- Joins a torch lifter to the front of a hollow aluminium beam.
- Datum: the beam's lower edge, on the lifter's centreline; x sideways, z up.
- Beam: flat front face from z 0 to 80, wall 3 mm thick, ending 41 mm to one side. Four M6 x 12 button-head screws come from inside it at x ±25, z 28 and 59.
- Lifter body: 82 mm wide, flat back, M5 threads 6 mm deep at x ±25, z 15 and 85.
- The body's back must stand 10 mm off the beam.
- Load: if the torch hits something, 400 N at a point 269 mm below the datum, sideways or square to the face.
- Steel dust, -10 to 50 °C.
- 300 a year.

Both neighbours are screwed on from the beam's side, one before the other, so the plate first goes on the lifter and then takes the beam's screws as threads.

It is milled from 6061-T6, 80 x 100 x 10 mm, and ends 1 mm inside the beam's end. The M5 heads lie in counterbores 5.5 mm deep, because the lower two face the beam. That leaves 4.5 mm under the heads, and an M5 x 10 reaches 5.5 mm into the body. The M6 screws find 9 mm of thread behind the 3 mm wall.

A knock that pulls the torch forward pivots the plate on the top of the beam's face: 400 x 349 = 140 N m, or about 1.2 kN on each lower M6, which is safe. A sideways knock twists the joint by 125 N m, while four screws at 6 kN hold about 106 by friction. So it can slip by the play of its holes, and after such a crash the lifter must be squared again.

CAD program (CadQuery, mm):

```python
"""Lifter plate. It lies with the face that meets the beam on top."""

import cadquery as cq

CLEAR = {3: 3.4, 4: 4.5, 5: 5.5, 6: 6.6, 8: 9}
LIFTER_R = 4
MOUNT_W, MOUNT_H, MOUNT_T = 80, 100, 10
MOUNT_SCREWS = [(x, z) for x in (-25, 25) for z in (15, 85)]
MOUNT_SINK = (10, 5.5)
MOUNT_BOLTS = [(x, z) for x in (-25, 25) for z in (28, 59)]  # their round heads lie inside the beam's front wall, close to its webs

plate = (
    cq.Workplane("XY")
    .box(MOUNT_W, MOUNT_H, MOUNT_T, centered=(True, False, False))
    .edges("|Z")
    .fillet(LIFTER_R)
    .faces(">Z")
    .workplane(origin=(0, 0, MOUNT_T))
    .pushPoints(MOUNT_SCREWS)
    .cboreHole(CLEAR[5], MOUNT_SINK[0], MOUNT_SINK[1])
    .faces(">Z")
    .workplane(origin=(0, 0, MOUNT_T))
    .pushPoints(MOUNT_BOLTS)
    .hole(2 * 3)
)

result = plate
```
